Each rotor drive of a toy quadcopter is closed from below by a foot, on which the craft also lands. Heights are from the ground, plan from the rotor's axis, +x away from the body.

- Motor cap above: rim at 27.5, 0.7 mm thick, with corners (15.7, ±10.7), (-1, ±21.2), (-21, ±9.8). Its 2.9 mm bosses end at 26.4, at (-1, ±16), for 1.4 mm screws from below.
- Wire cover, on the body's side: its tip, 6.6 mm wide, rests on the foot's rim.
- Prop guard: a collar, made to suit, lies against the outer sides from 20.2 to 25.7. Its 4.5 mm ears share the screws and end at 25.7.
- Gear wheel inside: 16.6 mm across, from 12.4 to 14.
- Pinion: 3.5 mm across at x = -9.5, down to 9.7.
- The motor above the pinion, 8 mm across from 15.5 upward with its lower edge rounded by 0.4, needs a flow of air, and grit must be able to fall out.
- 400,000 a year, in a craft of about 115 g where every gram counts.

Air, landing and the guard's fixing all meet in this piece. It is a polypropylene cup with a 0.7 mm wall, narrow at the sole and flaring above 20 to meet the cap's rim. That shape leaves the mould freely and gives the guard's collar a sloping seat. The wall stays about 1.8 mm clear of the gear wheel and 0.26 mm clear of the motor.

Two pockets, open below, take the guard's ears. Their 0.7 mm roofs are clamped between ear and cap boss, so one pair of screws holds both pieces.

Ten slots, 14 x 1.3 mm, stand in pairs in five of the six sides, from 3 to 17 above the ground. Core and cavity meet on a slant through the wall there, so that the slots need no slides, which matters for 400,000 pieces a year. This sets their length, as the steel needs a slant of 3° so as not to gall. On the outermost side, the steepest, the wall leans out 1.54 mm over a slot's 14 mm and is 0.72 mm thick, which leaves 3.4°, and still 3° along the slot's edges, where the round ends shorten it to 12.7 mm. Slots of 7 mm would leave only 0.4°, and undercuts of 0.09 mm at the round ends. Four wide slots in the sole let out air and grit. Three tabs on the outward sides rise 1.6 mm above the rim and guide the foot into the cap with 0.2 mm of play; the screws, with 0.1 mm all round in their holes, centre it.

The part in build123d (millimetres):

```python
"""Foot."""

import math
from functools import cache
from build123d import *

WALL = 0.7  # polypropylene airframe
DRAFT = math.tan(math.radians(0.6))
PLAY = 0.1  # between mouldings that sit in each other
SMALL_CLEAR = 1.6
SMALL_WELL = 3.0
LIP_DEPTH, LIP_W = 1.6, 2.4  # tabs that guide the foot into the cap
ARM_Z = 27.5
SOLE_RING = (0, (9.5, 5.6), (-0.5, 11.3), (-11, 5.2), 3.5)
NECK_RING = (20, (11.7, 7), (-1, 14.3), (-15.4, 6.3), 4)
POD_SEAM_RING = (ARM_Z, (15.7, 10.7), (-1, 21.2), (-21, 9.8), 5)
FOOT_RINGS = (SOLE_RING, NECK_RING, POD_SEAM_RING)
POD_EDGE = 1.0
FLARE_WALL = 1.28 * WALL  # level, through the sloping flare
FOOT_SLOT_Z, FOOT_SLOT_L, FOOT_SLOT_W, FOOT_SLOT_PITCH = 10, 14, 1.3, 3.9
DRAIN_X, DRAIN_D = -15.9, 1.5
SOLE_VENT_X, SOLE_VENT_LS, SOLE_VENT_W, SOLE_VENT_PITCH = -7.5, (11.5, 17, 17, 11.5), 3.7, 4.5
FOOT_SCREWS = [(-1, y) for y in (-16, 16)]
EAR_D = SMALL_WELL + 2 * WALL + 0.1
COLLAR_TOP_Z = 25.7


def post(d, root_z, end_z):
    """A drafted round, d across at its free end."""
    length = abs(end_z - root_z)
    return Solid.make_cone(d / 2 + DRAFT * length, d / 2, length, Plane((0, 0, root_z), z_dir=(0, 0, end_z - root_z)))


def pin(d, z0, z1):
    """A straight round between two heights."""
    return Solid.make_cylinder(d / 2, abs(z1 - z0), Plane.XY.offset(min(z0, z1)))


def rounded(corners, radius, z, swell=0):
    """A level polygon with round corners, whose sides may swell."""
    with BuildSketch(Plane.XY.offset(z)) as outline:
        with BuildLine():
            for a, b in zip(corners, corners[1:] + corners[:1]):
                SagittaArc(a, b, -swell) if swell else Line(a, b)
        make_face()
        fillet(outline.vertices(), radius)
    return outline.sketch.face()


def pod_ring(rings, z):
    """Corners and corner radius of the foot or cap at a height."""
    low, high = rings[:2] if z <= rings[1][0] else rings[1:]
    t = (z - low[0]) / (high[0] - low[0])
    half = [Vector(a) + (Vector(b) - Vector(a)) * t for a, b in zip(low[1:4], high[1:4])]
    return half + [Vector(p.X, -p.Y) for p in reversed(half)], low[4] + (high[4] - low[4]) * t


def pod_section(rings, z, inset=0):
    corners, radius = pod_ring(rings, z)
    moved = []
    for before, corner, after in zip(corners[-1:] + corners[:-1], corners, corners[1:] + corners[:1]):
        a, b = (before - corner).normalized(), (after - corner).normalized()
        moved.append(corner + (a + b) * (inset / a.cross(b).length))
    return rounded(moved, radius - inset, z)


def foot_facets(z):
    """A place in the middle of each facet of the foot, x pointing out; the third faces the body."""
    corners, _ = pod_ring(FOOT_RINGS, z)
    sides = zip(corners, corners[1:] + corners[:1])
    return [Location((a + b) / 2, math.degrees(math.atan2((b - a).Y, (b - a).X)) - 90) for a, b in sides]


@cache
def foot_body(part_of_wall=0):
    """The foot, solid, or what lies inside so much of its wall."""
    wall, flare = WALL * part_of_wall, FLARE_WALL * part_of_wall
    levels = ((wall, wall * 1.02), (NECK_RING[0], wall * 1.03), (NECK_RING[0] + 1, flare), (ARM_Z, flare))
    with BuildPart() as foot:
        loft([pod_section(FOOT_RINGS, z, inset) for z, inset in (levels if wall else levels[:2] + levels[3:])], ruled=True)
        fillet(foot.faces().sort_by(Axis.Z)[0].edges(), POD_EDGE - wall * 0.7)
    return foot.part


with BuildPart() as foot:
    add(foot_body())
    with BuildPart(mode=Mode.SUBTRACT):
        add(foot_body(1))
        with Locations(*FOOT_SCREWS):
            add(post(EAR_D + 2 * PLAY + 2 * WALL, FOOT_SLOT_Z, COLLAR_TOP_Z + WALL), mode=Mode.SUBTRACT)
    with Locations(*FOOT_SCREWS):  # pockets for the guard's ears
        add(post(EAR_D + 2 * PLAY, FOOT_SLOT_Z, COLLAR_TOP_Z), mode=Mode.SUBTRACT)
        add(pin(SMALL_CLEAR, COLLAR_TOP_Z, ARM_Z), mode=Mode.SUBTRACT)
    # a pair of cooling slots in five of the facets, so long that core and cavity meet in them at 3 degrees or more
    for number, facet in enumerate(foot_facets(FOOT_SLOT_Z)):
        if number != 2:
            with BuildSketch(Plane(facet * Plane.YZ.location)):
                with Locations((0, FOOT_SLOT_Z)), GridLocations(FOOT_SLOT_PITCH, 0, 2, 1):
                    SlotOverall(FOOT_SLOT_L, FOOT_SLOT_W, rotation=90)
            extrude(amount=2, both=True, mode=Mode.SUBTRACT)
    with Locations((DRAIN_X, 0)):
        add(pin(DRAIN_D, NECK_RING[0] - 5, ARM_Z), mode=Mode.SUBTRACT)
    with BuildSketch():  # the sole lets out air and grit
        for k, length in enumerate(SOLE_VENT_LS):
            with Locations((SOLE_VENT_X + k * SOLE_VENT_PITCH, 0)):
                SlotOverall(length, SOLE_VENT_W, rotation=90)
    extrude(amount=WALL, mode=Mode.SUBTRACT)
    # tabs that guide it into the cap
    with BuildSketch(Plane.XZ, mode=Mode.PRIVATE) as tab:
        Polygon((-LIP_W, ARM_Z - 3.4), (-FLARE_WALL / 2, ARM_Z - 0.1), (-FLARE_WALL, ARM_Z - 0.1), (-FLARE_WALL - 0.2, ARM_Z + LIP_DEPTH), (0.1 - LIP_W, ARM_Z + LIP_DEPTH), align=None)
    for number in (0, 4, 5):
        add(foot_facets(ARM_Z)[number] * extrude(tab.sketch, WALL / 2, both=True, mode=Mode.PRIVATE))

result = foot.part
```
